- Supports the outer end of a drive shaft above a welded floor, and fixes the shaft lengthwise.
- Bearing: self-aligning 2205, 25 × 52 × 18 mm, pressed on the shaft. The shaft's centre is 39 mm above the floor.
- A gearbox sets the shaft's line. The floor may be 2 mm out, so the pedestal stands on shims of 1 to 5 mm.
- Slots in the 4.8 mm floor take two M8 × 20 screws from below, 64 mm apart, square to the shaft.
- Just outboard, a 32 mm sleeve turns with the shaft, and a chain runs 7 mm from the bearing.
- Load: up to 3.5 kN from the chains, mainly level and square to the shaft.
- 400 a year.

A solid block suits this quantity: milled from aluminium plate, with no casting pattern to pay for. Its foot lies 36 mm under the shaft, which leaves room for the middle shim of 3 mm.

The seat is bored from the inboard side to 51.98 mm for a tight outer ring. A 3 mm lip with a 46 mm opening stops the bearing outboard, clear of both sleeve and chain. A circlip groove, 55 mm in diameter, shuts the bearing in from the other side, so the block holds the shaft both ways. The block is 28 mm thick in all.

Chain pull of 3.5 kN at 36 mm height tips the block with 126 N m. Over 72 mm, from the far screw to the opposite edge of the 80 mm foot, that is 1.8 kN on one screw. The M8 threads are 17 mm deep. Through floor and middle shim the screws reach 12 mm into them, about one and a half diameters, because aluminium threads are weaker than steel ones; with the other shims it is 10 to 14 mm.

The part in CadQuery (millimetres):

```python
"""Cross pedestal. The origin is on the shaft's axis, in the block's outboard face; Z runs inboard along the shaft, and Y is up."""

import cadquery as cq

SHEET = 3.04
LEAD = 0.5  # lead-in chamfer of bores and shaft ends
FLOOR_Z = 14  # top of the floor
BORE_CLIP_GROOVE = 55
BORE_CLIP_SLOT = 2.15
BEARING_OUTER, BEARING_WIDTH = 52, 18
BEARING_LIP, HOUSING_FIT = 46, 0.02  # housings are bored to N7; with both rings tight, all bearings have C3 clearance
CROSS_Z = 53
SHIM_T = SHEET
PEDESTAL_W = 80
PEDESTAL_T, PEDESTAL_LIP = 28, 3
PEDESTAL_CROWN = 32
PEDESTAL_SCREWS = 64
PITCH = {3: 0.5, 4: 0.7, 5: 0.8, 6: 1.0, 8: 1.25, 10: 1.5, 12: 1.75}


def tapped(d, depth):
    """A tapped hole with its core drilling, from the origin up along Y."""
    pitch = PITCH[d]
    core = round(d - pitch + 0.001, 1)
    deep = depth + 3 * pitch
    return (
        cq.Workplane("XY")
        .polyline([(0, 0), (d / 2, 0), (d / 2, depth), (core / 2, depth), (core / 2, deep), (0, deep + 0.3 * core)])
        .close()
        .revolve(360, (0, 0, 0), (0, 1, 0))
    )


def mirrored(points):
    """A closed outline from its right half."""
    return [*points, *((-x, y) for x, y in reversed(points))]


CROSS_HEIGHT = CROSS_Z - FLOOR_Z - SHIM_T
PEDESTAL_CLIP = PEDESTAL_LIP + BEARING_WIDTH

# block with the bearing housing
block = (
    cq.Workplane("XY")
    .polyline(mirrored([(PEDESTAL_W / 2, -CROSS_HEIGHT), (PEDESTAL_W / 2, PEDESTAL_CROWN - 18), (PEDESTAL_W / 2 - 18, PEDESTAL_CROWN)]))
    .close()
    .extrude(PEDESTAL_T)
    .faces(">Z")
    .workplane(origin=(0, 0, 0))
    .cboreHole(BEARING_LIP, BEARING_OUTER - HOUSING_FIT, PEDESTAL_T - PEDESTAL_LIP)
    .faces(">Z")
    .edges("%CIRCLE")
    .chamfer(LEAD)
)

# screw holes in the foot
foot_hole = tapped(8, 17)
for x in (-PEDESTAL_SCREWS / 2, PEDESTAL_SCREWS / 2):
    block = block.cut(foot_hole.translate((x, -CROSS_HEIGHT, PEDESTAL_T / 2)))

# clip groove
groove = cq.Workplane("XY", origin=(0, 0, PEDESTAL_CLIP)).circle(BORE_CLIP_GROOVE / 2).extrude(BORE_CLIP_SLOT)

result = block.cut(groove)
```
